This is the foot of a hand-cranked dough roller that stands on a table. It ties two uprights together and catches crumbs. Datum: its centre, at table level; x to the right, y to the rear.

- Upright feet, 18 × 71 mm, stand at z = 22, with inner edges at x = ±103.5.
- Each foot takes two M6 × 20 cap screws from below at x = ±112, y = ±13, with 9 mm of thread, and two 4 mm spring pins at y = ±23.
- A plate on the table, 110 × 70 × 5 mm, has a 30 mm boss up to z = 10.5 and four 7 mm pegs at x = ±49, y = ±29 up to z = 10.3. The pegs must line the base up.
- An M10 stud at the centre pulls the base down with 1 kN. The base must bear on the table, not on the plate.
- A cutter turns 45 mm above the table; leave 20 mm under it for a hand.
- Wiped with a wet cloth. 1,500 a year.

The base has to be a stiff bridge, a wipeable tray and a hollow cover for the plate all at once. That is a casting, and 1,500 a year pays for a gravity die in A356.

The floor is 5 mm thick with its top at 16 mm, which leaves 11 mm underneath: half a millimetre over the boss, so the stud pulls the outer rim onto the table. Two ribs run front to rear under the floor, half a millimetre outside the pegs.

Pads at both ends rise to 22 mm. They are cast 1 mm high and faced. The hollow runs under them too, leaving 11 mm for the screws to clamp, so a 20 mm screw puts 9 mm into the foot and its 6 mm head stays 5 mm above the table.

A lip at 19.5 mm keeps crumbs in. It slopes gently to the floor, with a 6 mm fillet for the cloth, and stays 25 mm below the cutter. Walls have 2 degrees of draft.

The model, in FreeCAD:

```python
"""Base."""

import math

import FreeCAD as App
import Part
from FreeCAD import Vector

FRAME_HALF = 103.5
DRAFT = 2
FOOT_SCREW_DEPTH = 8.5
FOOT_SCREW_PITCH = 26
FOOT_PIN_PITCH = 46
FOOT_PIN_D = 4
STOCK, CAST_PLAY = 1, 0.5  # left on cast faces that are machined; room beside those that are not
BASE_W = 248
BASE_DEPTH = 148
NOSE_W = 178
PAD_Z, PAD_W, PAD_L = 22, 24, 80
LIP_Z, LIP_W, LIP_SLOPE, FLOOR_Z, BASE_WALL = 19.5, 12, 55, 16, 5
RECESS_Z = FLOOR_Z - BASE_WALL
PLATE_T = 5
PEG_D = 7
PEG_PITCH = (98, 58)


def all_round(quarter):
    """The corner arcs (x, y, radius, from angle, to angle) of one quarter, mirrored to all four."""
    arcs = []
    for sx, sy in ((1, 1), (-1, 1), (-1, -1), (1, -1)):
        for x, y, radius, *angles in quarter[:: sx * sy]:
            if sx < 0:
                angles = [180 - a for a in angles]
            if sy < 0:
                angles = [-a for a in angles]
            arcs.append((sx * x, sy * y, radius, *angles[:: sx * sy]))
    return arcs


def outline(arcs, inset, z):
    """A closed wire at height z through corner arcs, moved inwards by inset."""
    rim = []
    for x, y, radius, start, end in arcs:
        r = radius - inset
        angles = [math.radians(a) for a in (start, (start + end) / 2, end)]
        rim.append([Vector(x + r * math.cos(a), y + r * math.sin(a), z) for a in angles])
    edges = []
    for arc, following in zip(rim, rim[1:] + rim[:1]):
        edges.append(Part.Arc(*arc).toShape())
        if arc[2].distanceToPoint(following[0]) > 1e-6:
            edges.append(Part.LineSegment(arc[2], following[0]).toShape())
    return Part.Wire(edges)


def drafted(arcs, height, z=0):
    """A solid that stands on an outline at z and narrows by DRAFT."""
    inset = abs(height) * math.tan(math.radians(DRAFT))
    return Part.makeLoft([outline(arcs, 0, z), outline(arcs, inset, z + height)], True, True)


def at_height(shape, z):
    """The edges that lie level at z."""
    return [e for e in shape.Edges if e.BoundBox.ZMin > z - 0.1 and e.BoundBox.ZMax < z + 0.1]


def touches(edge, body):
    """Whether the middle of an edge lies on a body."""
    middle = Part.Vertex(edge.valueAt((edge.FirstParameter + edge.LastParameter) / 2))
    return middle.distToShape(body)[0] < 1e-3


nose, waist = (NOSE_W / 2, BASE_DEPTH / 2), (BASE_W / 2 - 13, PAD_L / 2 - 5)
tray_r = 15
slant = math.atan2(waist[0] - nose[0], nose[1] - waist[1])
slant_deg = math.degrees(slant)
waist_x, waist_y = waist[0] - tray_r, waist[1] - tray_r * math.tan(slant / 2)
nose_x, nose_y = nose[0] - tray_r * math.tan(math.pi / 4 - slant / 2), nose[1] - tray_r
tray = all_round([(waist_x, waist_y, tray_r, 0, slant_deg), (nose_x, nose_y, tray_r, slant_deg, 90)])
body = drafted(tray, LIP_Z)
body = body.makeFillet(3, at_height(body, LIP_Z))

# sloping well inside the lip
well_h = LIP_Z - FLOOR_Z + 1
well_bottom = outline(tray, LIP_W, FLOOR_Z)
well_top = outline(tray, LIP_W - well_h * math.tan(math.radians(LIP_SLOPE)), FLOOR_Z + well_h)
body = body.cut(Part.makeLoft([well_bottom, well_top], True, True))
body = body.makeFillet(6, at_height(body, FLOOR_Z))
lip = max(body.Faces, key=lambda f: f.CenterOfMass.z)
body = body.makeFillet(4, min(lip.Wires, key=lambda w: w.Length).Edges)

pad = drafted(all_round([(PAD_W / 2 - 5, PAD_L / 2 - 5, 5, 0, 90)]), PAD_Z + STOCK)
pad = pad.makeFillet(3, at_height(pad, PAD_Z + STOCK))
pad_x = (BASE_W - PAD_W) / 2
pads = Part.makeCompound([pad.translated(Vector(x, 0, 0)) for x in (pad_x, -pad_x)])
base = body.fuse(pads.Solids).removeSplitter()
base = base.makeFillet(
    2.5, [e for e in base.Edges if e.CenterOfMass.z > 1 and touches(e, body) and touches(e, pads)]
)

# hollow underside
hollow_r = tray_r - BASE_WALL - 1
hollow_x, hollow_y = BASE_W / 2 - BASE_WALL + 1, PAD_L / 2 - BASE_WALL
trace = 0.01  # radius of the corners that point into the hollow
meet = math.asin((hollow_y + trace - waist_y) / (hollow_r + trace))
meet_x = waist_x + (hollow_r + trace) * math.cos(meet)
meet_deg = math.degrees(meet)
footprint = all_round(
    [
        (hollow_x - 3, hollow_y - 3, 3, 0, 90),
        (meet_x, hollow_y + trace, -trace, 90, meet_deg),
        (waist_x, waist_y, hollow_r, meet_deg, slant_deg),
        (nose_x, nose_y, hollow_r, slant_deg, 90),
    ]
)
base = base.cut(drafted(footprint, RECESS_Z))

# ribs that the plate's pegs stand between
rib_x = (PEG_PITCH[0] + PEG_D + BASE_WALL + 2 * CAST_PLAY) / 2
rib_y = (BASE_DEPTH - 30 - BASE_WALL) / 2
rib = drafted(
    [(0, rib_y, BASE_WALL / 2, 0, 180), (0, -rib_y, BASE_WALL / 2, 180, 360)],
    PLATE_T + 1 - RECESS_Z,
    RECESS_Z,
)
base = base.fuse([rib.translated(Vector(x, 0, 0)) for x in (rib_x, -rib_x)])
base = base.makeFillet(1.5, at_height(base, RECESS_Z))

# machined pad tops
base = base.cut(Part.makeBox(BASE_W, BASE_DEPTH, 2 * STOCK, Vector(-BASE_W / 2, -BASE_DEPTH / 2, PAD_Z)))
foot_x = FRAME_HALF + FOOT_SCREW_DEPTH
holes = [(0, 0, 11)]  # for the stud
for sx in (1, -1):
    for sy in (1, -1):
        holes.append((sx * foot_x, sy * FOOT_SCREW_PITCH / 2, 6.6))
        holes.append((sx * foot_x, sy * FOOT_PIN_PITCH / 2, FOOT_PIN_D))  # pins set the uprights in line
base = base.cut([Part.makeCylinder(d / 2, PAD_Z + 2, Vector(x, y, -1)) for x, y, d in holes])

result = base
Part.show(result)
```
